Design the sleeve that keeps a wheel in the middle of its fixed axle, one on each side of the wheel.

- The axle is 25 mm in diameter.
- On the wheel's side it faces the inner ring of a 6205 bearing: bore 25 mm, outside 33.6 mm, with a rubber seal just beyond. The ring's face is 30 mm from the wheel's middle.
- On the other side it faces a shim, 50 mm square, 109 mm from the wheel's middle.
- 0.5 mm of end play must remain, so that the bearing is never squeezed.
- Only light side thrust; nothing turns against it.
- It slides on by hand during assembly. Dusty hall, no oil.
- 80 a year.

The gap is 109 − 30 = 79 mm. Less the 0.5 mm of play, the sleeve is 78.5 mm long.

The outside diameter is 32 mm, under the 33.6 mm of the inner ring, so it presses on the ring only and can't touch the seal. The bore is 25.2 mm: 0.2 mm over the axle, loose enough to slide on by hand. That leaves a wall of 3.4 mm, ample for light thrust.

It is turned from S235 tube, which saves drilling a deep bore, and zinc plated, since nobody will oil it. All four edges have 0.5 mm chamfers, so no burr stands between the sleeve and the bearing.

CAD program (build123d, mm):

```python
"""Support spacer, along Z: z = 0 is its end at the bearing, 30 from the wheel's middle."""

from functools import cache
from build123d import *

STANDING = (Align.CENTER, Align.CENTER, Align.MIN)
SHIM_T = 1  # the nominal pack in a welded or bolted fork: 0 to 2, as the fork measures
B6205 = (25, 33.6, 52, 15)
END_PLAY = 0.5
LEAD = 1  # lead-in chamfers
CHEEK_Y = 110
SUPPORT_HUB_L = 60
SUPPORT_SPACER = (B6205[0] + 0.2, 32, CHEEK_Y - SHIM_T - END_PLAY - SUPPORT_HUB_L / 2)
BED_L = 5390


def holes(plane, spots, d, depth=None):
    """Holes square to the plane: right through, or so deep below it."""
    with Locations(plane), Locations(*spots):
        Cylinder(d / 2, depth or 2 * BED_L, align=(Align.CENTER, Align.CENTER, Align.MAX if depth else Align.CENTER), mode=Mode.SUBTRACT)


def spacer(bore, outside, length):
    with BuildPart() as p:
        Cylinder(outside / 2, length, align=STANDING)
        holes(Plane.XY, [(0, 0)], bore)
        chamfer(p.edges().filter_by(GeomType.CIRCLE), LEAD / 2)
    return p.part


@cache
def make_support_spacer():
    return spacer(*SUPPORT_SPACER)


result = make_support_spacer()
```
